- End fitting of a drone's removable right wing, bonded over the foam panel's root. 400 a year, outdoors.
- Datum: leading edge at the joint face; x outboard, y forward, z up.
- Wing section: 283 mm chord, 32.9 mm thick. The foam is stepped for the fitting as far back as y -228; behind that it keeps its full section.
- Spars: 11.9 mm at y -70, z 5; 9.9 mm at y -192, z -1. They carry all wing bending.
- Two latch hooks of 1.5 mm sheet at y -37 and -171. M2 screws hold each at x 23 and 50, 11 mm under the upper skin. The sprung arm lies 5.5 to 7 mm under it, with a thumb tab at x 4 to 9. Thumb load 7 N; the barb must be aimed within 0.4 mm.
- Connector at y -112, z 2: flange 39.2 x 12.5 x 0.8 mm, its front 3.2 mm behind the face; rear shell 27.5 x 10.7 mm; two 2.2 mm tapping screws 33.3 mm apart.
- The crew needs a balance mark at y -73 underneath; the centre of gravity belongs 15 mm behind it, at y -88.

Spar bores, hook mounts and a connector seat all have to hold position to each other, so I make them one ABS moulding. It's a cup 17 mm deep with a 1.5 mm wall, open toward the wing tip, and the foam root fills it.

Spar sleeves start at 11.95 and 9.95 mm and widen inward with the draft, so the narrow end at the joint face does the locating.

Each hook lies on a rib that reaches 55 mm into the wing, which gives its two screws their 27 mm spacing. The rib tapers from 4.2 to 3.05 mm so that it leaves the mould. The screw holes lie across the mould's opening, so they're drilled in a jig at 2.05 mm. At that size the M2 screws also aim the hook. A slot through face and skin frees the arm and its tab.

The connector drops into a well from the joint face and is screwed on from there, so it can be replaced. A small ridge underneath marks the balance reference, 15 mm ahead of where the centre of gravity belongs.

The model, in CadQuery:

```python
"""Wing cap right.

The axes run as in the brief, but the joint face lies at x = 104 and the leading edge at z = 146.
"""

import math
import cadquery as cq

ROOT_X, CAP_X = 104, 121
BALANCE_MARK_Y = -73  # a ridge under each root cap; the centre of gravity belongs 15 mm behind it
NOSE, TAIL, NOSE_Z, TAIL_Z, THICK, CAMBER = 0, -283, 146, 132, 32, 0.038
TRAILING_EDGE, CAMBER_AT = 3, 0.42
SPARS = [(-70, 151, 12), (-192, 145, 10)]  # y, z, diameter before grinding
SPAR_PLAY = 0.1  # ground off the spars' diameters
DUCT_Y = -112
DUCT_Z = 148
CAP_END = -228
WALL = 1.5
HOOKS = [(-37, 1), (-171, -1)]  # y, and the side from which its screws go in
HOOK_T = 1.5
HOOK_LEG = (-13.5, -8.5)
HOOK_END = 55
HOOK_SCREWS, HOOK_HOLE, HOOK_RIB = (23, 50), 2.05, (4.2, 3.05)  # the screws fit their jig-drilled holes as dowels and aim the barb within 0.4; the rib's thickness at each end
PLUG_SCREW = 33.3 / 2
PLUG_PLATE = (39.2, 12.5, 0.8)
PLUG_GAP = 6.4
PLUG_WINDOW = (28.8, 11.4)
PILOT = 1.7
DRAFT, LEAST_DRAFT = 1, 0.6


def about(size, middle=0):
    return middle - size / 2, middle + size / 2


def rect(x, y, z, radius=0):
    """A rectangular wire at x, between two values each of y and z."""
    origin = (x, (y[0] + y[1]) / 2, (z[0] + z[1]) / 2)
    width, height = abs(y[1] - y[0]), abs(z[1] - z[0])
    wire = cq.Workplane("YZ", origin=origin).rect(width - 2 * radius, height - 2 * radius)
    return wire.offset2D(radius).val() if radius else wire.val()


def pin(d, start, end, draft=0):
    """A round from start to end that narrows by draft."""
    start = cq.Vector(*start)
    way = cq.Vector(*end) - start
    if draft:
        narrow = d / 2 - way.Length * math.tan(math.radians(draft))
        return cq.Workplane(obj=cq.Solid.makeCone(d / 2, narrow, way.Length, start, way))
    return cq.Workplane(obj=cq.Solid.makeCylinder(d / 2, way.Length, start, way))


def tapered(*wires):
    return cq.Workplane(obj=cq.Solid.makeLoft(list(wires), True))


def foil_point(t):
    """y and z on an aerofoil: t runs from 1 at the upper trailing edge through 0 at the nose to -1 at the lower."""
    s = 1 - math.cos(t * math.pi / 2)
    arch = 1 - ((s - CAMBER_AT) / (CAMBER_AT if s < CAMBER_AT else 1 - CAMBER_AT)) ** 2
    half = 5 * THICK * (0.2969 * s ** 0.5 - 0.126 * s - 0.3516 * s ** 2 + 0.2843 * s ** 3 - 0.1036 * s ** 4) + TRAILING_EDGE / 2 * s  # NACA four-digit form
    return NOSE + s * (TAIL - NOSE), NOSE_Z + s * (TAIL_Z - NOSE_Z) + CAMBER * (NOSE - TAIL) * arch + math.copysign(half, t)


def foil_t(y):
    return math.acos(1 - (y - NOSE) / (TAIL - NOSE)) * 2 / math.pi


def skin_z(y, side=1):
    """The height of the upper (1) or lower (-1) skin."""
    return foil_point(side * foil_t(y))[1]


def foil(x, grow, end):
    """An aerofoil wire at x: grown all round, cut off square at y = end."""
    last, points = foil_t(end), []
    for k in range(25):
        u = 1 - k / 12
        t = last * u * (0.55 + 0.45 * abs(u))
        (y, z), ahead, behind = (foil_point(t + d) for d in (0, -1e-4, 1e-4))
        dy, dz = ahead[0] - behind[0], ahead[1] - behind[1]
        length = math.hypot(dy, dz)
        points.append((end if k in (0, 24) else y - dz / length * grow, z + dy / length * grow))
    return cq.Workplane("YZ", origin=(x, 0, 0)).spline(points, parameters=[float(k) for k in range(25)]).close().val()


def cap_body(wall=0.0, past=0.0):
    """A root cap's outside, or with wall the room in it, which the foam's spigot fills."""
    return tapered(foil(ROOT_X + wall, 0.1 - wall, CAP_END + wall + 0.3), foil(CAP_X + past, 0.45 - wall, CAP_END + wall))


HOOK_SCREW_Z = sum(HOOK_LEG) / 2


def hook_slot():
    return tapered(rect(-1, about(2.8), (-14, 9)), rect(10, about(2.4), (-13.7, 9)))


def hook_rib_body(side):
    face = -side * HOOK_T / 2
    return tapered(
        rect(WALL - 0.1, (face, face - side * HOOK_RIB[0]), (-14.3, -6.2)),
        rect(HOOK_END, (face, face - side * HOOK_RIB[1]), (-13.7, -6.8)),
    )


def lean(body, side):
    """A hook lies on its rib's drafted face."""
    return body.rotate((0, 0, 0), (0, 0, 1), -side * LEAST_DRAFT)


PLUG_FLANGE = PLUG_GAP / 2
PLUG_SEAT, PLUG_BOSS = PLUG_FLANGE + PLUG_PLATE[2], 7.6


def plug_room(size, radius, *levels):
    """A rounded block around the connector's axis; each level is a depth from the joint face and the play there."""
    return tapered(*(rect(ROOT_X + depth, about(size[0] + play, DUCT_Y), about(size[1] + play, DUCT_Z), radius) for depth, play in levels))


def plug_pin(d, y, start, end, draft):
    return pin(d, (ROOT_X + start, DUCT_Y + y, DUCT_Z), (ROOT_X + end, DUCT_Y + y, DUCT_Z), draft)


# the shell, with the balance mark under it
under = skin_z(BALANCE_MARK_Y, -1)
cap = (
    cap_body()
    .union(pin(2.6, (CAP_X - 0.3, BALANCE_MARK_Y, under - 0.6), (ROOT_X + 5, BALANCE_MARK_Y, under - 0.3), 3))
    .cut(cap_body(WALL, 0.01))
)

for y, z, d in SPARS:
    cap = cap.union(pin(d + 3.5, (ROOT_X + 1, y, z), (ROOT_X + 10, y, z), DRAFT))
    cap = cap.cut(pin(d - SPAR_PLAY + 0.05, (ROOT_X - 1, y, z), (ROOT_X + 11, y, z), -LEAST_DRAFT))

# The rib that carries a latch hook, and the slot for its arm and thumb tab.
for y, side in HOOKS:
    place = (ROOT_X, y, skin_z(y))
    cap = cap.union(lean(hook_rib_body(side), side).translate(place))
    cap = cap.cut(hook_slot().translate(place))
    for x in HOOK_SCREWS:
        screw = pin(HOOK_HOLE, (x, 0, HOOK_SCREW_Z), (x, -side * 6, HOOK_SCREW_Z))
        cap = cap.cut(lean(screw, side).translate(place))

# A connector lies in this well and is screwed on from the joint face: the room for its flange, its rear shell and its screws.
cap = cap.union(plug_room(PLUG_PLATE, 3, (WALL - 0.1, 3.6), (PLUG_SEAT + WALL, 3.4)))
for y in (PLUG_SCREW, -PLUG_SCREW):
    cap = cap.union(plug_pin(5, y, PLUG_SEAT, PLUG_SEAT + PLUG_BOSS, DRAFT))
cap = cap.cut(plug_room(PLUG_PLATE, 1.5, (-1, 0.6), (PLUG_SEAT, 0.4)))
cap = cap.cut(plug_room(PLUG_WINDOW, 1.5, (PLUG_SEAT - 1, 0.2), (PLUG_SEAT + PLUG_BOSS + 0.1, 0)))
for y in (PLUG_SCREW, -PLUG_SCREW):
    cap = cap.cut(plug_pin(PILOT + 0.1, y, PLUG_SEAT - 1, PLUG_SEAT + 6.4, LEAST_DRAFT))

result = cap
```
